- Left leg of a toy astronaut who must stand alone, with a backpack on, and sit.
- Datum: the hip axis where it enters the body's side; the floor is 15.7 mm below.
- Body: a 3.04 mm bore, split lengthwise so that the leg can be laid in, through a 1 mm wall. Inside, the room round the axis is 4.2 mm across, and 2.2 mm from the side face begins the other leg's space.
- The same middle plane limits the boot inward.
- The leg swings from 22° back to 92° forward and is braked by a rib in the front half of the bore, whose crest lies 1.3 mm from the hip axis.
- A child may pull it sideways with 70 N.
- The look is a padded suit with a heavy boot.
- Yearly need: 60,000.

The split bore allows a solid peg with a fixed head, so nothing in the leg has to spring. The peg is 3 mm thick: 70 N over 7.1 mm² is 10 MPa. It turns freely in the bore itself, but the rib overlaps it by 0.2 mm and brakes it. Its 4 mm head is 1 mm thick and starts 1.1 mm inside the side face, so it ends 0.1 mm short of the middle.

For standing, the boot is 7 mm wide and reaches 5.5 mm behind the hip axis and 5.6 mm in front. The long heel is there for the backpack, which shifts the figure's weight to the rear.

The leg is ABS, moulded with the parting between front and back. Knee pad, bands and boot all draw that way. A solid thigh of 5.4 mm would sink as it cools, so thigh and boot are cored from behind, where the hollows show least. The sole stays closed, about 1.3 mm thick.

CAD program (build123d, mm):

```python
"""Leg left. Thigh, knee pad, ankle band and boot. Y is up and Z is forward; the origin is on the floor, 15.7 under the hip axis and 2.8 outside the body's side face."""

from build123d import *

DRAFT = 0.7
CROTCH_W = 4.4
HIP_Z = 15.7
LEG_X, LEG_R, BOOT_W, BOOT_H, TOE = 5, 2.7, 7, 3.4, 5.6
HEEL = 5.5  # he stands on a slope of 10 degrees with his backpack on
LIMB_PEG_D = 3
LIMB_HEAD_D = 4
LIMB_HEAD_T = 1


def outline(points, plane=Plane.XY):
    with BuildSketch(plane) as sketch:
        with BuildLine():
            Polyline(*points, close=True)
        make_face()
    return sketch.sketch


def spun(points, axis=Axis.Y):
    """A solid of revolution from (radius, height) points, about Y or Z."""
    with BuildPart() as solid:
        revolve(outline(points, Plane.XY if axis == Axis.Y else Plane.XZ), axis=axis)
    return solid.part


def pad(width, length, z0, z1, at=(0, 0), corner=0, lean=DRAFT):
    """A rectangular block that tapers from z0 toward z1."""
    root = Plane((*at, z0), x_dir=(1, 0, 0), z_dir=(0, 0, z1 - z0))
    with BuildPart() as solid:
        with BuildSketch(root):
            RectangleRounded(width, length, corner) if corner else Rectangle(width, length)
        extrude(amount=abs(z1 - z0))
        if lean:
            draft(solid.faces().sort_by(Axis.Z)[1:-1], root, lean)
    return solid.part


def rod(a, b, r, r_end=None):
    """A round bar from point a to point b."""
    a, b = Vector(a), Vector(b)
    plane = Plane(a, z_dir=b - a)
    return Solid.make_cone(r, r_end, (b - a).length, plane) if r_end else Solid.make_cylinder(r, (b - a).length, plane)


def limb_peg(wall):
    """Mushroom peg from X = 0 inward through a wall of the torso, whose halves clamp it."""
    r, head, under = LIMB_PEG_D / 2, LIMB_HEAD_D / 2, wall + 0.1
    with BuildPart() as peg:
        with Locations(Rotation(0, 0, 90)):
            add(spun([(0, -1), (r, -1), (r, under), (head, under), (head, under + LIMB_HEAD_T - 0.2), (head - 0.2, under + LIMB_HEAD_T), (0, under + LIMB_HEAD_T)]))
    return peg.part


r, side = LEG_R, CROTCH_W / 2 - LEG_X
with BuildPart() as leg:
    add(spun([(0, 1), (r + 0.4, 1), (r + 0.1, 4.4), (r - 0.1, 5.6), (r + 0.4, 5.6), (r + 0.4, 7.3), (r, 7.3), (r + 0.1, 9.6), (r - 0.1, 12.2), (r + 0.05, 12.9), (r - 0.15, 13.5), (r, 14.2), (r - 0.1, HIP_Z), (0, HIP_Z)]))
    with Locations((0, HIP_Z)):
        Sphere(r, rotation=(90, 0, 0))
    add(rod((side + 0.15, HIP_Z, 0), (0, HIP_Z, 0), LIMB_PEG_D / 2 + 0.4))
    with Locations((side, HIP_Z)):
        add(limb_peg(1))
    with BuildPart(mode=Mode.PRIVATE) as boot:
        with BuildSketch(Plane.XZ):
            with Locations((0, (TOE - HEEL) / 2)):
                SlotOverall(TOE + HEEL, BOOT_W, rotation=90)
        extrude(amount=-BOOT_H)
        fillet(boot.edges().group_by(Axis.Y)[-1], 2.3)
    add(boot.part)
    add(pad(3.2, 3.8, 1.5, r + 0.5, (0, 9.8), 1.3, 10))
    for x in (-1.5, 0, 1.5):
        add(pad(0.9, 1.6, 3, TOE - 0.1 - abs(x) * 0.25, (x, 1.9), 0.3, 2))
    # Cored from behind
    add(pad(2.4, 8.4, -HEEL, 1.2, (0, 12.4), 1, 1), mode=Mode.SUBTRACT)
    add(pad(2.8, 3.6, -HEEL, 1.2, (0, 3.1), 1, 1), mode=Mode.SUBTRACT)

result = leg.part
```
